Fittings are screwed right through a thin-walled box tube on a spacecraft, and the tube must not cave in when the screw is tightened.

- Tube: 25.4 mm high in the screw's direction, with 2.1 mm walls.
- The screw is an M5, clamping with up to 5 kN.
- One wall has a 5.5 mm hole for the screw. The opposite wall has a 9.6 mm hole, through which this part goes in after the tube is welded into its frame.
- On that side a fitting, a nut of 8 mm across flats or a screw head of 8.5 mm lies flush against the tube.
- The part must stay in place when the screw is out.
- Quantity: 8 a year.

The clamp force should run through solid metal instead of the walls. A sleeve round the screw does that if it stands on the inside of one wall and ends flush with the outside of the other, so its length is 25.4 − 2.1 = 23.3 mm.

I saw it from 6061-T6 tube of 9.525 mm with a 2.1 mm wall. That slides through the 9.6 mm hole, and the 5.3 mm bore clears the screw. Its section is 49 mm², so 5 kN gives 102 MPa, well under the yield of 276 MPa. The nut's corners also stay within its end face.

A drop of adhesive holds it when the screw is out. The ends are sawn square and deburred inside and out: the 9.6 mm hole leaves only 0.04 mm a side, and a burr would jam in it or keep the sleeve from standing flat on the wall. They need no other work.

The part in CadQuery (millimetres):

```python
"""Crush sleeve. Lets a screw through a boom clamp solid metal"""

import cadquery as cq

BOOM_H = 25.4
TUBE_WALL = 2.1
SLEEVE_D = 9.525

bore = SLEEVE_D - 2 * TUBE_WALL
z1 = BOOM_H - TUBE_WALL

result = cq.Workplane("XY").circle(SLEEVE_D / 2).circle(bore / 2).extrude(z1)
```
